The rotor is the floor of a lock's knob, carries its code wheels and turns its latch cam. Datum: lock axis, z from the lid's face.

- Housing: face at 4.7, bore 12, thrust seat 15.8 across at 3.3. Two tracks, radii 18.5 to 21.6 with their bottoms at z = 3.2, span 104° each, centred at 135° and 315° from +x.
- Knob: inside radius 23.3; four ribs 4 wide, inward to radius 20, at 45°; two M3 screws from below at y = ±18.5.
- Two shafts, 2 x 35, along x at y = ±8.25, z = 16.3. The wheel packs need x = ±13.5.
- Locking plate: lugs 4 square at x = ±14.5 pass down through the floor; central stem 4.05, down to -2.9; spring 6 across, seated at z = 4.
- Detent spring: two 2.1 holes at y = ±13.
- Cam: top at -18.2, 4 thick, 8.2 square hole, M5 screw. Locked, it bears under a ledge of the safe's frame, 17.5 to 28 off the axis.

Loads on the knob: 5 N m, 300 N up. 3,000 a year.

So many posts, slots and steps on one axis call for a zinc die casting, with the spindle turned and the holes drilled.

The floor is 3 mm thick, with notches for the knob's ribs. Four posts hold the shafts in closed holes, 2.05 mm on the right and 1.98 on the left, where the shafts are pressed in. The wheels therefore stay put even if the knob is torn off. Drilling both posts in line takes 35 mm of reach, which a stock long-series drill has.

Two dogs, 14° wide, reach down to z = 3.5 and turn 90° in the tracks. At 5 N m each takes 125 N. The 300 N pull on the knob bypasses the collar: it runs through the two M3 screws, 150 N each, the spindle and the M5 screw to the cam. Caught 28 mm off the axis at worst, it bends the spindle with 8.4 N m, which makes 52 MPa beside the M5 hole; the zinc yields at about 200. The collar at 3.3 takes a pull on the lid itself.

The spindle is 11.93 mm for a running fit and ends in an 8 mm square. That is 3.7 mm long, shorter than the cam, so the screw clamps the cam. The stem's guide and the M5 hole are both blind, with 5.4 mm between them, so thread locker can't reach the stem.

The part in CadQuery (millimetres):

```python
"""Rotor. It carries the shafts in closed holes, so the lock stays locked without its knob."""

import math

import cadquery as cq

PLATE_T = 2.5
LID_DEEP = 12
BUMPER = (6, 10, 4)
SQUEEZE = 0.3
LEDGE_TOP = SQUEEZE - LID_DEEP - BUMPER[2]
KNOB_Z = 5
KNOB_R = 25
ROW_Y = 8.25
WHEEL_Z = 16.3
SHAFT_SLIP = 2.05
SHAFT_PRESS = 1.98
FLOOR_R, GATE_FLAT, FLOOR_TOP = 22.8, 22.5, 8  # rotor
POST_X, POST, POST_TOP = 13.5, (4, 4.8), 18.8
LUG_X = 14.5
LUG = 4
DOG_RADII = (18.8, 21.3)
DOG_ARC = 14
DOG_Z = 3.5
KEYS, KEY_AT, KEY_W, KEY_R, KEY_PLAY = 4, 20, 4, 0.6, 0.1  # the knob's drive on the rotor
GUIDE_D = 4.2
GUIDE_Z = -3.5
WELL_D = 6.6
WELL_Z = 4
SCREW_Y = 18.5
SCREW_SEAT = 6.8
SCREW_HOLE = 3.4
PEG_Y, PEG_D, PEG_H = 13, 2, 1  # place the detent spring
BORE_D = 12
SPINDLE_LEAD = 0.2
THRUST_D, THRUST_Z = 15, 3.3  # the rotor's collar, which takes the latch's pull
SPINDLE_D = BORE_D - 0.07  # running fit
SQUARE, SQUARE_R, SQUARE_L, SQUARE_TAP, SQUARE_DRILL = 8, 1, 3.7, 11, 13
CAM_TOP = LEDGE_TOP - PLATE_T  # the cam bears under the ledge


def level(z):
    """A workplane at height z."""
    return cq.Workplane("XY", origin=(0, 0, z))


def rounded(width, height, radius):
    """A rectangle with round corners."""
    return cq.Sketch().rect(width, height).vertices().fillet(radius)


def drafted_bar(width, depth, radius, z, height, taper):
    """A bar with round corners, which narrows away from z, or widens if the taper is negative."""
    inset = abs(height) * math.tan(math.radians(taper))
    end = rounded(width - 2 * inset, depth - 2 * inset, radius - inset)
    return (
        level(z)
        .placeSketch(rounded(width, depth, radius), end.moved(cq.Location((0, 0, height))))
        .loft(ruled=True)
    )


def cone(bottom, top, height, y, z):
    """An upright cone, standing at y and z."""
    return cq.Solid.makeCone(bottom, top, height, cq.Vector(0, y, z), cq.Vector(0, 0, 1))


def sector(inner, outer, arc, z, inset=0):
    """Part of a ring, centred on +y."""
    inner, outer = inner + inset, outer - inset
    a = math.radians(arc / 2) - math.asin(inset / inner)
    b = math.radians(arc / 2) - math.asin(inset / outer)
    return (
        level(z)
        .moveTo(inner * math.sin(a), inner * math.cos(a))
        .lineTo(outer * math.sin(b), outer * math.cos(b))
        .threePointArc((0, outer), (-outer * math.sin(b), outer * math.cos(b)))
        .lineTo(-inner * math.sin(a), inner * math.cos(a))
        .threePointArc((0, inner), (inner * math.sin(a), inner * math.cos(a)))
        .close()
        .val()
    )


def keys(play=0):
    """The ribs in the knob's rim; with play, their notches in the rotor."""
    length = KNOB_R - KEY_AT
    key = drafted_bar(length, KEY_W + play, KEY_R, KNOB_Z, FLOOR_TOP - KNOB_Z, -2).val()
    return (
        cq.Workplane("XY")
        .polarArray(KEY_AT - play + length / 2, 180 / KEYS, 360, KEYS)
        .eachpoint(lambda loc: key.moved(loc), True)
    )


def rotor_body():
    """The knob's floor, with the spindle that turns the cam."""
    floor_t = FLOOR_TOP - KNOB_Z
    flat_y = math.sqrt(FLOOR_R**2 - GATE_FLAT**2)
    body = (
        level(KNOB_Z)
        .moveTo(GATE_FLAT, -flat_y)
        .lineTo(GATE_FLAT, flat_y)
        .threePointArc((0, FLOOR_R), (-GATE_FLAT, flat_y))
        .lineTo(-GATE_FLAT, -flat_y)
        .threePointArc((0, -FLOOR_R), (GATE_FLAT, -flat_y))
        .close()
        .extrude(floor_t, taper=2)
    )
    body = body.cut(keys(KEY_PLAY))

    posts = (  # posts for the shafts
        level(FLOOR_TOP)
        .rarray(2 * POST_X + POST[0], 2 * ROW_Y, 2, 2)
        .rect(*POST)
        .extrude(POST_TOP - FLOOR_TOP, taper=1)
    )
    body = body.union(posts)
    for y in (-PEG_Y, PEG_Y):
        body = body.union(cone(PEG_D / 2, PEG_D / 2 - 0.1, PEG_H, y, FLOOR_TOP))

    # dogs
    inset = (KNOB_Z - DOG_Z) * math.tan(math.radians(2))
    root = sector(*DOG_RADII, DOG_ARC, KNOB_Z)
    tip = sector(*DOG_RADII, DOG_ARC, DOG_Z, inset)
    dog = cq.Workplane(obj=cq.Solid.makeLoft([root, tip], True))
    for angle in (90, 270):
        body = body.union(dog.rotate((0, 0, 0), (0, 0, 1), angle))

    body = (
        body.union(cone(THRUST_D / 2 - 0.1, THRUST_D / 2, KNOB_Z - THRUST_Z, 0, THRUST_Z))
        .union(level(CAM_TOP).circle(SPINDLE_D / 2).extrude(KNOB_Z - CAM_TOP))
        .edges("<Z")
        .chamfer(SPINDLE_LEAD)
        .edges(cq.selectors.NearestToPointSelector((0, 0, KNOB_Z)))
        .fillet(0.4)
    )
    body = body.union(drafted_bar(SQUARE, SQUARE, SQUARE_R, CAM_TOP, -SQUARE_L, 1))

    # slots for the lugs, holes for the knob screws
    slot = drafted_bar(LUG + 0.1, LUG + 0.1, 0.3, KNOB_Z, floor_t, -3)
    for x in (-LUG_X, LUG_X):
        body = body.cut(slot.translate((x, 0, 0)))
    hole_top = SCREW_HOLE / 2 + floor_t * math.tan(math.radians(3))
    for y in (-SCREW_Y, SCREW_Y):
        body = body.cut(cone(SCREW_HOLE / 2, hole_top, floor_t, y, KNOB_Z))
        body = body.cut(cone(3.15, 3, SCREW_SEAT - KNOB_Z, y, KNOB_Z))
    # well for the spring
    return body.cut(cone(WELL_D / 2, WELL_D / 2 + 0.25, FLOOR_TOP - WELL_Z, 0, WELL_Z))


rotor = rotor_body()
for side, hole in ((1, SHAFT_SLIP), (-1, SHAFT_PRESS)):
    rotor = rotor.cut(
        cq.Workplane("YZ")
        .pushPoints([(-ROW_Y, WHEEL_Z), (ROW_Y, WHEEL_Z)])
        .circle(hole / 2)
        .extrude(side * FLOOR_R)
    )
rotor = rotor.cut(level(GUIDE_Z).circle(GUIDE_D / 2).extrude(WELL_Z - GUIDE_Z))
# M5, with a wall between it and the guide
rotor = rotor.cut(level(CAM_TOP - SQUARE_L).circle(2.5).extrude(SQUARE_TAP))
rotor = rotor.cut(level(CAM_TOP - SQUARE_L).circle(2.1).extrude(SQUARE_DRILL))

result = rotor
```
